In the foot of a wafer polisher, a flat steel pan of 1,040 × 880 mm, 3 mm thick, lies under the slurry bottles, valves and hoses. Two identical kerbs, so 60 a year, must form its whole rim and keep in at least 18 litres of leaked water or slurry (pH 2 to 11) until a sensor in the middle of the pan reports it. Measured from the pan's top face, the rim has to stay below 27 mm, because the opening through which full bottles are lifted out begins there.

The brief asks for a watertight rim from two identical pieces. Each is an L, laser cut from 3.04 mm mild steel and folded once, with legs of about 1,025 and 868 mm. Turned half round, the second piece closes the rectangle, so two corners are folds and only two need a weld. The end of each long leg butts against the inside of the other's short leg.

A height of 25 mm gives 1,022 × 862 × 25 mm = 22 litres, or about 19 beside what stands in the pan, and stays 2 mm below the bottle opening. The outer faces stand 6 mm in from the pan's edge, which leaves a ledge for the seal weld. Kerb and pan are equally thick, so the weld heats both alike. The kerb is powder coated with the pan after welding, so that the coating also covers the seams against leaked slurry.

The model, in CadQuery:

```python
"""Floor kerb. Two of these, seal-welded to the pan and to each other, make its rim.

z = 0 is the pan's underside; the kerb stands on the pan's top face, at z = 3.04.
"""

import cadquery as cq

FLOOR_W, FLOOR_D, FLOOR_T = 1040, 880, 3.04
KERB_X, KERB_Y, KERB_H = FLOOR_W / 2 - 6, FLOOR_D / 2 - 6, 25  # the pan holds 22 litres

mid_z = FLOOR_T + KERB_H / 2

result = (
    cq.Workplane("XY", origin=(0, 0, FLOOR_T))
    .polyline([
        (FLOOR_T - KERB_X, -KERB_Y),
        (KERB_X, -KERB_Y),
        (KERB_X, KERB_Y),
        (KERB_X - FLOOR_T, KERB_Y),
        (KERB_X - FLOOR_T, FLOOR_T - KERB_Y),
        (FLOOR_T - KERB_X, FLOOR_T - KERB_Y),
    ])
    .close()
    .extrude(KERB_H)
    # the bend has an inside radius of the sheet's thickness
    .edges(cq.selectors.NearestToPointSelector((KERB_X, -KERB_Y, mid_z)))
    .fillet(2 * FLOOR_T)
    .edges(cq.selectors.NearestToPointSelector((KERB_X - FLOOR_T, FLOOR_T - KERB_Y, mid_z)))
    .fillet(FLOOR_T)
)
```
